The gripping side of a soft pneumatic finger must bend easily but hardly lengthen. Above it stands a row of soft air chambers, 97 mm long and 16.5 mm wide, with walls of 0.72 MPa rubber that pull with about 14 N per unit strain at each fold. Side walls fuse to its long edges, lapping them by 1.1 mm. At the root a solid rubber block, fused to the end of the chamber row, needs a ledge to stand on; the holder gives at most 1.8 mm of room beyond the chambers there. Air at up to 25 kPa pushes along the finger with about 5.4 N. The face touches eggs and sponges, and cuts must heal by warming. At rest the finger hangs on an arc of 250 mm radius, with this face inside. Make 20 a year.

A strip that hardly stretches turns the chambers' growth into curl. I take a stiff self-healing rubber of 8.21 MPa, 1.5 mm thick. Its stretch stiffness is 16.5 x 1.5 x 8.21 = 203 N per unit strain, some fifteen times that of the soft walls at a fold. At 5.4 N it lengthens by under 3 percent. Fabric or plastic film would stretch less, but a cut through it would not heal.

The piece is a plain rectangle cut from sheet, 100 x 16.5 mm. Its width equals the chamber row, so the side walls can fuse flat against both. Its length leaves a 1.5 mm ledge at the root for the solid block, within the 1.8 mm available, and a little over 1 mm beyond the last chamber.

It is fused on flat. The 250 mm arc is only how the finger hangs; setting that curve in would let weight add to it and narrow the gripper's opening.

CAD program (FreeCAD, mm):

```python
"""Bottom strip."""

import math

import FreeCAD as App
import Part
from FreeCAD import Vector

STRIP_L, STRIP_W, STRIP_T = 100, 16.5, 1.5
PITCH = 11
CHAMBER_L = 9
REST_R = 250  # the finger is fused straight; vented, it hangs curved under its own weight, drawn as this even arc
LIP = 1.5  # the bottom strip stands out beyond the first chamber
ROOT_X = -CHAMBER_L / 2
STEP = math.degrees(PITCH / REST_R)
STRIP_SPAN = math.degrees(STRIP_L / (REST_R + STRIP_T / 2))
STRIP_START = (ROOT_X - LIP) / PITCH
CURL_CENTRE = Vector(0, -REST_R, 0)
CURL_AXIS = Vector(0, 0, -1)

root_end = Part.Face(Part.makePolygon([
    Vector(0, 0, -STRIP_W / 2),
    Vector(0, STRIP_T, -STRIP_W / 2),
    Vector(0, STRIP_T, STRIP_W / 2),
    Vector(0, 0, STRIP_W / 2),
    Vector(0, 0, -STRIP_W / 2),
]))
root_end.rotate(CURL_CENTRE, CURL_AXIS, STRIP_START * STEP)
strip = root_end.revolve(CURL_CENTRE, CURL_AXIS, STRIP_SPAN)

result = strip
Part.show(result)
```
